- Turns the free end of a toothed rubber track on a window cleaning robot.
- Belt: T5, teeth inward, 16 wide, from z 17.5 to 33.5 (datum: the gearbox joint, z outward). It needs 20 grooves, 31 mm across the tips, to run level with the driven end.
- Axle: a fixed steel spacer, 6 mm, z 17.3 to 32.3.
- Bosses round the axle end at z 18.5 inboard and begin at z 31 outboard.
- Gearbox wall at z 15.5, outer plate at z 34. The plate guards the belt's outer edge; nothing guards the inner one.
- Up to about 90 N from the belt at stall, 40 rpm, either way round.
- Water and grit about; no upkeep.
- 60,000 a year.

Acetal runs on the steel spacer without a bush. The load is low: 90 N on a bore 6.2 mm across and 7.5 mm long is 1.9 MPa, at 13 mm/s. Beyond that length the bore opens out, so only its middle has to be accurate, and that lies almost under the belt's centre.

The hub runs from z 18.7 to 30.8, with 0.2 mm to the boss at each end. A flange 35 mm across, 0.5 mm from the gearbox wall, keeps the belt from running inboard. The far side needs none because the outer plate is there.

A solid pulley would sink and lose its roundness. Pockets from both ends therefore leave a rim, a 2 mm web and a 10 mm hub, with five ribs on one side.

It is injection moulded, parted and gated at the flange, so neither flash nor gate touches the grooves. These taper by 0.6 degrees to release.

The part in CadQuery (millimetres):

```python
"""Idler."""

import cadquery as cq

RIB = 1.2
DRAFT = 1
FINE_DRAFT = 0.6
INSIDE_R = 0.8
PULLEY_TEETH = 20
PULLEY_R = 15.5
TRACK_Z = 17.5
END_PLAY = 0.2
CASE_DEPTH = 15.5
SPACER_D = 6
MAIN_BUSH_END = 18.5
OUTER_BUSH_Z = 31
HUB_Z = MAIN_BUSH_END + END_PLAY
SIDE_Z = 34


def drafted(diameter, start, end, draft=DRAFT):
    """A disc between two levels, narrowing by the draft from start to end."""
    plane = cq.Plane((0, 0, start), (1, 0, 0), (0, 0, 1 if end > start else -1))
    return cq.Workplane(plane).circle(diameter / 2).extrude(abs(end - start), taper=draft)


SHAFT_SHOULDER = OUTER_BUSH_Z - END_PLAY
PULLEY_WEB, PULLEY_SEAT = (24, 26), (21.2, 28.7)


def pulley_blank():
    flange_z, teeth_z, end, rim_d = CASE_DEPTH + 0.5, TRACK_Z - 0.3, SIDE_Z - 0.5, 24.6
    groove = [(0.2, -1.7), (0.2, 1.7), (-1.4, 0.95), (-1.4, -0.95), (0.2, -1.7)]
    teeth = (  # T5 grooves
        cq.Sketch()
        .circle(PULLEY_R)
        .push([cq.Location((0, 0, 0), (0, 0, 1), i * 360 / PULLEY_TEETH) for i in range(PULLEY_TEETH)])
        .polygon([(PULLEY_R + x, y) for x, y in groove], mode="s")
        .reset()
    )
    pulley = (
        cq.Workplane("XY", origin=(0, 0, flange_z))
        .circle(PULLEY_R + 2)
        .extrude(teeth_z - flange_z)
        .union(
            cq.Workplane("XY", origin=(0, 0, teeth_z))
            .placeSketch(teeth)
            .extrude(end - teeth_z, taper=FINE_DRAFT)
        )
    )
    for mouth, web, hub_end, floor in (
        (flange_z, PULLEY_WEB[0], HUB_Z, ">Z"),
        (end, PULLEY_WEB[1], SHAFT_SHOULDER, "<Z"),
    ):
        recess = drafted(rim_d, mouth, web).cut(drafted(10, web, hub_end))
        pulley = pulley.cut(recess.faces(floor).edges().fillet(INSIDE_R))
    ribs = (
        cq.Workplane("XY", origin=(0, 0, PULLEY_WEB[1]))
        .polarArray(8.6, 0, 360, 5)
        .rect(8, RIB)
        .extrude(2.8)
    )
    return pulley.union(ribs)


pulley = pulley_blank().cut(
    cq.Workplane("XY", origin=(0, 0, PULLEY_SEAT[0]))
    .circle((SPACER_D + 0.2) / 2)
    .extrude(PULLEY_SEAT[1] - PULLEY_SEAT[0])
)
for mouth, seat in zip((HUB_Z, SHAFT_SHOULDER), PULLEY_SEAT):
    pulley = pulley.cut(drafted(SPACER_D + 0.9, mouth, seat, draft=3))

result = pulley
```
